This part ties one fork of a 400 kg stacker to the rollers that climb the mast. Positions are ahead of or behind the mast post's axis, and above or below the fork's top.

- Roller axles, fixed square to the part's inner face on 28 mm collars: one 33.4 mm behind and 149 mm up, one 33.4 mm ahead at fork-top level.
- Retaining pins, 15.9 mm in diameter, on the same face: 26.5 mm ahead and 149 mm up; 26.5 mm behind and 27 mm up.
- Roller force in the overload test: 6.4 kN horizontally on each, in opposite directions, 22 mm inboard of the face.
- Fork: outer flange 48 mm deep, starting 88 mm ahead, flush with the inner face.
- Back plate: 83 to 88 mm ahead, up to 168 mm high. Beam end: 38.1 mm square, centred 64 mm ahead and 44 mm up.
- At most 30 mm of room outboard of the face.
- 4,000 a year, both hands.

The rollers stand 22 mm off the face, so they twist the part as well as load it in its plane. That sets the thickness. The upper roller sits on an ear 44 mm high. The lever runs to the middle of the 12.7 mm plate, 22 + 6.35 = 28.35 mm, so the ear sees 6,400 × 28.35 = 181 N·m out of plane. This is 153 MPa, plus 11 MPa of direct stress. Plate of half the thickness, with a lever of 25.2 mm, would reach 545 MPa in bending alone.

I laser-cut it from S355. Axles and pins are welded to the face in a jig, so the blank needs no holes, and the same flat blank serves left and right.

The lower edge runs forward to 188 mm, which gives 100 mm of overlap along the fork's flange for welding. The upright part ends flush with the front of the back plate and rises to 171 mm, covering the plate's edge and the beam's end. Behind, the profile is cut away between the lower retaining pin and the upper roller, where nothing attaches.

The model, in CadQuery:

```python
"""Side plate."""

import cadquery as cq

T13 = 12.7
HEEL = 88
FORK_H = 48
ROLLER_SPAN = 149

top, ear = ROLLER_SPAN + 22, ROLLER_SPAN - 22

# corners: x, y, radius
corners = [
    (-4, -FORK_H, 4),
    (188, -FORK_H, 2),
    (188, -4, 2),
    (HEEL, -4, 4),
    (HEEL, top, 3),
    (-58, top, 21),
    (-58, ear, 21),
    (-18.5, ear, 10),
    (-18.5, 44, 14),
    (-53, 44, 5),
    (-57, 32, 8),
]

result = cq.Workplane("XY").polyline([(x, y) for x, y, _ in corners]).close().extrude(T13)
for x, y, radius in corners:
    result = result.edges(cq.selectors.NearestToPointSelector((x, y, T13 / 2))).fillet(radius)
```
